A drone's control antenna is a rod 152 mm long that crosses between two upright plates. Its middle section is 4.5 mm in diameter. A part is wanted to hold it in each plate.

- The plate is 2 mm thick, with a 7 mm hole.
- The rod weighs 3.5 g and is pushed in endwise, after the first bush is in place.
- It must not rattle or slide, in vibration and under water.
- The part must not disturb a 915 MHz signal.
- 600 a year.

Metal would detune the antenna, so this is a plastic ring, printed in PETG. PETG is too rigid to grip by squeezing. I leave 0.1 mm all round for epoxy instead: the neck is 6.8 mm, and the bore is drawn at 4.8 mm to print at about 4.7 mm.

A closer fit does not survive printing. Small bores print about 0.1 mm under size, so one drawn at 4.58 mm comes out near 4.48 mm, and the 4.5 mm rod does not go in. A neck of 6.92 mm has only 0.08 mm to spare in its hole, and one that prints over 7 mm has to be sanded. The wider bore still takes the rod if it prints another 0.1 mm smaller, and the neck has 0.2 mm to spare, so neither is drilled or sanded. The wall between them is 1 mm.

The neck is 3.4 mm long, so it goes right through the plate and 1.4 mm beyond, which gives the rod more length to bond to. A 0.4 mm lead helps it into the hole. A flange 8.6 mm across and 1 mm thick stops it at the outer face, and is also the flat that it is printed on.

The part in build123d (millimetres):

```python
"""Dipole bush."""

from build123d import *

BOND = 0.1  # play all round the bonded seats, enough for the print's scatter
BORE_SHRINK = 0.1  # a small bore prints so much under size
DIPOLE_BODY_D = 4.5
BUSH_D = 7


def rounded(corners, within=None, outside=None):
    """A polygon through (x, y, corner radius), trimmed to or by other sketches."""
    with BuildSketch() as sketch:
        with BuildLine():
            Polyline([c[:2] for c in corners], close=True)
        make_face()
        if within:
            add(within, mode=Mode.INTERSECT)
        if outside:
            add(outside, mode=Mode.SUBTRACT)
        for x, y, radius in corners:
            if radius:
                fillet(sketch.vertices().sort_by_distance((x, y, 0))[0], radius)
    return sketch.sketch


def turned(profile):
    """A section through (radius, z), ready to revolve about z."""
    return Plane.XZ * rounded([(r, z, 0) for r, z in profile])


bore, neck = (DIPOLE_BODY_D + BORE_SHRINK) / 2 + BOND, BUSH_D / 2 - BOND
with BuildPart() as bush:
    revolve(turned([(bore, -3.4), (neck - 0.4, -3.4), (neck, -3), (neck, 0), (neck + 0.9, 0), (neck + 0.9, 1), (bore, 1)]), Axis.Z)

result = bush.part
```
